All the thrust of a syringe pump's lead screw, up to 300 N, arrives at a ring-shaped load cell. This part must pass it on to the ends of two guide rods, and connect those rods electrically to earth.

Datum is the screw's axis. The cell is 38 mm across and 10 mm thick, and stands on its rim outside 30 mm. The front 5 mm sits in a plastic plate, and the part lies flat on that plate's rear face. The cell's outlet, 4 mm wide, points upward and must keep the cell from turning. The rods end flush with the plastic plate at x ±38, tapped M5. M3 threads in the plate are at (±24, ±13).

On the rear, two 10 mm pillars for the motor stand in line with the rods, held by the rods' M5 screws. A 20 mm coupling turns on the axis and reaches 1 mm into the part. An amplifier sits on top, with M3 screws at x 18 and 44. We build 200 pumps a year.

Between rods 76 mm apart this part is a short beam, weakest at the middle. Half the thrust acts on each side, with a lever of about 27 mm: 150 x 27 = 4,050 N mm. I use 9.53 mm aluminium plate. I count only the 4.53 mm left behind the cell's 5 mm seat, over a width of 24 mm. That is a modulus of 82 mm³, so the stress is at most about 50 MPa. Aluminium 6061-T6 yields near 276 MPa. Polypropylene would yield at this stress, and it wouldn't earth the rods.

It is milled to 96 x 48 mm. The seat is 38.2 mm wide and centres the cell. A 4.5 mm slot, open at the top, takes the outlet and stops rotation. The 24 mm bore clears the coupling by 2 mm all round and leaves a 3 mm ledge inside the cell's rim.

At the rods, 5.5 mm holes pass the screws, and rear seats 2 mm deep centre the pillars. Two M3 threads in the upper edge carry the amplifier.

CAD program (FreeCAD, mm):

```python
"""Bearing retainer. The origin lies on the screw's axis, at the rear face; y points up, and z to the front."""

import FreeCAD as App
import Part
from FreeCAD import Vector

CORE = {3: 2.5, 4: 3.3, 5: 4.2, 8: 7}  # tap drills
CLEAR = {3: 3.4, 4: 4.5, 5: 5.5}  # clearance drills
EDGE_THREAD = 14  # depth of a thread in a plate's edge
RUN_OUT = {3: 2.5, 4: 2.5, 5: 2.5, 8: 1.5}  # the tap drill goes this much deeper than the thread
LEAD_IN = 0.5  # chamfer at the mouth of a seat
ROD_X = (-38, 38)
CELL_D = 38
CELL_T = 10
CELL_OUTLET_D = 4
CELL_SINK = 5
CELL_SEAT_D, CELL_SEAT = CELL_D + 0.2, CELL_T - CELL_SINK  # the retainer centres it
CELL_SLOT_W, CELL_SLOT_L = CELL_OUTLET_D + 0.5, 16  # the outlet lies in this slot, which keeps the cell from turning
RETAINER_W, RETAINER_H, RETAINER_T, RETAINER_R = 96, 48, 9.53, 4  # it hands the thrust from the load cell to the rods, and bonds them
RETAINER_WAY_D = 24  # clears the coupling
RETAINER_SCREWS = [(x, h) for x in (-24, 24) for h in (-13, 13)]
CELL_SLOT = (0, RETAINER_H / 2 - CELL_SLOT_W)
AMP_X = 31
AMP_PITCH = 26
AMP_THREAD = 8
AMP_HOLES = (-AMP_PITCH / 2, AMP_PITCH / 2)
PILLAR_D = 10
PILLAR_SEAT = 2
PILLAR_SEAT_D = PILLAR_D + 0.1
ROD_PLACES = [(x, 0) for x in ROD_X]


def facing(point, way):
    """A place: a point, and the direction out of the work."""
    return Vector(*point), Vector(*way)


def on_back(points):
    """Places on a plate's lower face."""
    return [facing((x, y, 0), (0, 0, -1)) for x, y in points]


def on_end(y, way, across, z):
    """Places on the edge at y, which looks along way."""
    return [facing((x, y, z), (0, way, 0)) for x in across]


def holes(places, d, depth):
    return [Part.makeCylinder(d / 2, depth, point, way * -1) for point, way in places]


def blind_threads(places, m, depth=EDGE_THREAD):
    return holes(places, m, depth) + holes(places, CORE[m], depth + RUN_OUT[m])


def lead_ins(places, d, size=LEAD_IN):
    return [Part.makeCone(d / 2 + size, d / 2, size, point, way * -1) for point, way in places]


def seats(places, d, depth):
    return holes(places, d, depth) + lead_ins(places, d)


RETAINER_EDGE = on_end(RETAINER_H / 2, 1, [AMP_X + x for x in AMP_HOLES], RETAINER_T / 2)

retainer = Part.makeBox(RETAINER_W, RETAINER_H, RETAINER_T, Vector(-RETAINER_W / 2, -RETAINER_H / 2, 0))
corners = [e for e in retainer.Edges if e.BoundBox.ZLength > RETAINER_T / 2]
retainer = retainer.makeFillet(RETAINER_R, corners)

cuts = seats([facing((0, 0, RETAINER_T), (0, 0, 1))], CELL_SEAT_D, CELL_SEAT)
# the slot's inner end lies within the seat, its outer end beyond the edge
cuts.append(
    Part.makeBox(
        CELL_SLOT_W,
        CELL_SLOT_L,
        CELL_SEAT,
        Vector(CELL_SLOT[0] - CELL_SLOT_W / 2, CELL_SLOT[1] - CELL_SLOT_L / 2, RETAINER_T - CELL_SEAT),
    )
)
cuts += holes(on_back([(0, 0)]), RETAINER_WAY_D, RETAINER_T)
cuts += holes(on_back(RETAINER_SCREWS), CLEAR[3], RETAINER_T)
cuts += holes(on_back(ROD_PLACES), CLEAR[5], RETAINER_T)
cuts += seats(on_back(ROD_PLACES), PILLAR_SEAT_D, PILLAR_SEAT)
cuts += blind_threads(RETAINER_EDGE, 3, AMP_THREAD)

for tool in cuts:
    retainer = retainer.cut(tool)

result = retainer.removeSplitter()
Part.show(result)
```
